Between an oven's insulated chamber and the electronics above it lies a deck, carried by ledges on side walls 460 mm apart outside; its front closes the cabinet down to the chamber's opening, 86 mm below, and meets the walls' flanges at 45°. From front, centreline and top face (x, back), it takes shoulder screws of 5 mm, shifting 0.5 mm with heat, at x ±36 and ±108, 78 mm down; hood screws 9 mm up each side at 42, 214, 386 and 558 back; control panel screws at x −215, 120 and 215, 24 and 560 back; a relay's at (−38, 216) and (−38, 264); a terminal block's at (−197, 270) and (−133, 270), all M4. Earth studs stand at (−205, 380), (−205, 430) and (160, 110), 18 mm grommets at (35, 449), (−120, 470) and (−50, 470), and the front panel's 455 mm wide foot reaches 34 back; 400 a year.

One sheet can be shelf, front and hood support at once, so I laser-cut the deck from 1.2 mm DC01 steel and fold it. It is then welded to the walls and powder-coated with them.

The front edge turns down 86 mm to the opening and is mitred at 45° to the walls' flanges. Its four 7 mm holes let the chamber's shoulder screws slide: 1 mm all round, for 0.5 mm of growth plus weld scatter.

The side edges turn up as 20 mm lips inside the hood and take its screws. They start 35 mm back, just behind the front panel's foot, which needs almost the full width.

All other M4 screws go into clinch nuts, since 1.2 mm of sheet holds less than two turns of thread. They can then be driven from above or outside, with no hand in the insulation.

Tube and wires pass only through the three grommets, which keeps most of the hot air below. The earth points are masked from the powder, which would insulate them.

CAD program (build123d, mm):

```python
"""Deck. The cabinet's top: a mitred front flange, and two lips that take the hood's screws."""

from build123d import *

UP = (0, 0, 1)
CUT = Mode.SUBTRACT
WIDTH, DEPTH = 460, 570
DECK_Z = 535
SHEET, SEAM, LIP = 1.2, 0.2, 20
RELIEF = 3 * SHEET
HALF = WIDTH / 2
BACK_Y = DEPTH - SHEET
AXIS_Z, OPENING = 300, 149  # the chamber's axis, half the opening in the front
JAMB = HALF - OPENING
HOOD_SCREW_YS, HOOD_SCREW_Z = [42 + 172 * i for i in range(4)], 544
PANEL_SCREW_XS = (-215, 120, 215)
CLINCH_M4 = 5.4
RIM_SCREW_AT, RIM_SCREW_ROW = 157, [72 * (i - 1.5) for i in range(4)]
RIM_HOLE = 7  # under a wave washer; takes up the hot chamber's growth and the scatter of the four welded panels
RIM_Y = -10
CHAMBER_L = 440
END_T = 6
END_Y = RIM_Y + CHAMBER_L + END_T
FASCIA_Y = 14
GAUGE_X = 35
RELAY_AT, RELAY_SCREWS, BLOCK_AT, BLOCK_SCREWS = (-38, 240), (-24, 24), (-165, 270), (-32, 32)
PANEL_SCREWS = [(x, y) for y in (FASCIA_Y + LIP / 2, DEPTH - LIP / 2) for x in PANEL_SCREW_XS]
UNIT_SCREWS = [(RELAY_AT[0], RELAY_AT[1] + y) for y in RELAY_SCREWS] + [(BLOCK_AT[0] + x, BLOCK_AT[1]) for x in BLOCK_SCREWS]
DECK_EARTHS = [(-205, 430), (-205, 380), (160, 110)]
ELBOW_OUT = 13
RISER_Y = END_Y + ELBOW_OUT
GROMMETS = [(-120, 470), (-50, 470), (GAUGE_X, RISER_Y)]
GROMMET_D = 18


def folded(plane, corners, start, end, t=SHEET, r=None):
    """Bent sheet: its outside corners, anticlockwise in the plane, extruded from start to end."""
    outside = [Vector(p) for p in corners]
    normals = [Vector(UP).cross(b - a).normalized() for a, b in zip(outside, outside[1:])]
    inside = [p + (m + n) * t / (1 + m.dot(n)) for p, m, n in zip(outside, normals[:1] + normals, normals + normals[-1:])]
    with BuildPart(mode=Mode.PRIVATE) as sheet:
        prism(plane, outside + inside[::-1], start, end)
        for points, radius in ((inside, r or t), (outside, (r or t) + t)):
            middles = [plane.offset((start + end) / 2).from_local_coords(p) for p in points[1:-1]]
            fillet([e for e in sheet.edges() if e.center() in middles], radius)
    add(sheet.part)


def prism(plane, corners, start, end, mode=Mode.ADD):
    with BuildSketch(plane.offset(start)) as section:
        Polygon(*corners, align=None)
    extrude(section.sketch, end - start, dir=plane.z_dir, mode=mode)


def holes(plane, places, d, reach=2 * SHEET):
    with BuildSketch(plane) as pattern:
        with Locations(*places):
            Circle(d / 2)
    extrude(pattern.sketch, reach, both=True, mode=CUT)


lip_x, front_x, drop = HALF - SHEET, HALF - RELIEF - 2, DECK_Z - AXIS_Z - OPENING
mitre = -SHEET + SEAM - (JAMB - RELIEF)
with BuildPart() as deck:
    folded(Plane.YZ, [(BACK_Y, 0), (0, 0), (0, -drop)], -front_x, front_x)
    folded(Plane.XZ, [(-lip_x, LIP), (-lip_x, -SHEET), (lip_x, -SHEET), (lip_x, LIP)], RELIEF - DEPTH, -FASCIA_Y - LIP - 1)
    for s in (-1, 1):
        x = s * (OPENING - SEAM)
        prism(Plane.XZ, [(x, -drop), (x, mitre), (x + s * JAMB, mitre + JAMB), (x + s * JAMB, -drop)], -SHEET, 0, CUT)
        holes(Plane.YZ.offset(s * lip_x), [(y, HOOD_SCREW_Z - DECK_Z) for y in HOOD_SCREW_YS], CLINCH_M4)
    holes(Plane.XZ, [(x, AXIS_Z + RIM_SCREW_AT - DECK_Z) for x in RIM_SCREW_ROW], RIM_HOLE)
    holes(Plane.XY, PANEL_SCREWS + UNIT_SCREWS, CLINCH_M4)
    holes(Plane.XY, DECK_EARTHS, 4)
    holes(Plane.XY, GROMMETS, GROMMET_D)

result = deck.part
```
